Between a vehicle's battery and the metal strap that holds it down there is a gap, which this part has to fill.

- Gap: 3 mm when fitted, and it varies a little with the battery's height.
- Strap: aluminium, flat underneath, 40 mm wide, 302 between its legs.
- Battery: plastic case 300 wide, its top edges rounded by 3 mm.
- It must press lightly at all times, so that the battery can't rattle, and must not mark the case.
- It stays on the strap when the battery is taken out.
- Dry; warm from nearby electronics.
- 240 a year.

Something springy has to take up the variation in height, and solid rubber would be too stiff in a 3 mm gap. Closed-cell EPDM foam gives way easily and stands warmth.

I take it 4.5 mm thick. Squeezed to 3, it gives up a third of its height, so it still presses if a battery is slightly low.

The pad is as wide as the strap, 40 mm, and 280 long. It ends 10 mm short of the battery's sides, so all of it bears on the flat top and none hangs over the rounded edge. Corners of 3 mm radius are less likely to peel.

Self-adhesive sheet keeps it on the strap. The outline is cut by laser, since a cutting die would not pay for itself on 240 pieces.

The part in CadQuery (millimetres):

```python
"""Strap pad. Drawn at its free thickness."""

import cadquery as cq

STRAP_W = 40
STRAP_FOAM = 4.5
STRAP_PAD_L = 280

result = (
    cq.Workplane("XY")
    .box(STRAP_W, STRAP_PAD_L, STRAP_FOAM, centered=(True, True, False))
    .edges("|Z")
    .fillet(3)
)
```
